This part carries torque from a gearmotor to a track pulley. Distances are from the gearbox face, along the shaft.
- Shaft: 14 mm, 32 mm long, with a 5 mm key from 6 to 30 mm, its top 9 mm from the axis.
- Ball bearing 25 × 47 × 12 mm, from 3 to 15 mm.
- Seal for a 28 mm shaft, from 22 to 29 mm.
- Pulley: a 50 mm recess, opening at 35 mm with its floor at 45 mm, and four M5 threads on a 38 mm circle. An O-ring of 23 mm bore lies in the floor.
- M5 cap screws, heads 8.5 mm across, go in from the gearbox side.
- Peak torque 18 N m; up to 350 N of belt pull across.
- It must slide in by hand.
- Wash water; 600 a year.

Each neighbour gets its own step. A 25 mm seat, 0.02 mm under size, slides into the bearing by hand and is held with retaining compound. A 28 mm land follows, stops against the bearing's inner ring and runs in the seal. At the end a flange 5 mm thick centres in the pulley's recess with 0.05 mm of play.

The screw heads reach in to 14.75 mm from the axis, which just clears the land's 14 mm radius.

At 18 N m the key carries 18 / 0.007 = 2,570 N. Over 19 mm of straight length and 2 mm of height that is 68 MPa, modest for stainless 303, which also keeps a clean surface under the seal. The keyway is broached right through and leaves nearly 3 mm of wall in the bearing seat. The O-ring lies round its open end and seals it.

Seat, land, spigot and bore are turned in one chucking, so they run true together.

The part in FreeCAD (millimetres):

```python
"""Drive hub."""

import math
import FreeCAD as App
import Part
from FreeCAD import Vector

CLEAR = {3: 3.4, 4: 4.5, 5: 5.5, 6: 6.6, 8: 9}
B6005 = (25, 47, 12, 32)
EDGE = 0.5  # lead-in on turned pieces
BOX_Y = 124
PLATE_T = 5
INNER_OUT, SIDE_IN = BOX_Y + PLATE_T, 241
TRACK_MID = (INNER_OUT + SIDE_IN) / 2
BELT_W = 100
MOTOR_FACE = 100
MOTOR_SHAFT = 14
SEAL = (28, 38, 7)
HUB_FLANGE_D, HUB_FLANGE_T, HUB_PCD, HUB_RECESS = 50, 5, 38, 10
PULLEY_IN = TRACK_MID - BELT_W / 2
BRUSH_L = 1000


def polar(radius, degrees, centre=(0, 0)):
    return centre[0] + radius * math.cos(math.radians(degrees)), centre[1] + radius * math.sin(math.radians(degrees))


def ring_of(diameter, first, centre=(0, 0)):
    return [polar(diameter / 2, first + 90 * k, centre) for k in range(4)]


def contour(steps, bore=False, edge=EDGE):
    """(radius, z) along steps (diameter, from, to), with a chamfer on each corner that stands out."""
    out, way = [], -1 if bore else 1
    for k, (d, z0, z1) in enumerate(steps):
        for z, other, inward in ((z0, k - 1, 1), (z1, k + 1, -1)):
            rise = way * (d - steps[other][0]) / 2 if 0 <= other < len(steps) else 1
            corner = [(d / 2 - way * edge, z), (d / 2, z + inward * edge)] if rise > 1.5 * edge and edge else [(d / 2, z)]
            out += corner[::inward]
    return out


def half_section(outside, bore, edge=EDGE):
    """The face that a turned piece is revolved from."""
    outer, inner = contour(outside, edge=edge), contour(bore, True, edge)
    points = [Vector(r, 0, z) for r, z in outer + inner[::-1]]
    return Part.Face(Part.makePolygon(points + points[:1]))


def holes(points, d):
    """Round holes along Z, right through."""
    return [Part.makeCylinder(d / 2, 4 * BRUSH_L, Vector(x, y, -2 * BRUSH_L)) for x, y in points]


def block(x0, x1, y0, y1, z0, z1):
    return Part.makeBox(x1 - x0, y1 - y0, z1 - z0, Vector(x0, y0, z0))


BEARING_AT = 3  # from the gearbox's face
HUB_END = PULLEY_IN + HUB_RECESS - MOTOR_FACE
SLIP = 0.02  # the hub slides over the keyed shaft and into its bearing by hand, with retaining compound on the bearing's seat
HUB = ([(B6005[0] - SLIP, BEARING_AT + 0.5, BEARING_AT + B6005[2]), (SEAL[0], BEARING_AT + B6005[2], HUB_END - HUB_FLANGE_T), (HUB_FLANGE_D - 0.05, HUB_END - HUB_FLANGE_T, HUB_END)],
       [(MOTOR_SHAFT, BEARING_AT + 0.5, HUB_END)])
HUB_KEYWAY = (5, 9.3)  # DIN 6885

hub = half_section(*HUB).revolve(Vector(0, 0, 0), Vector(0, 0, 1), 360)
hub = hub.cut(block(0, HUB_KEYWAY[1], -HUB_KEYWAY[0] / 2, HUB_KEYWAY[0] / 2, 0, HUB_END))
hub = hub.cut(holes(ring_of(HUB_PCD, 45), CLEAR[5]))

result = hub
Part.show(result)
```
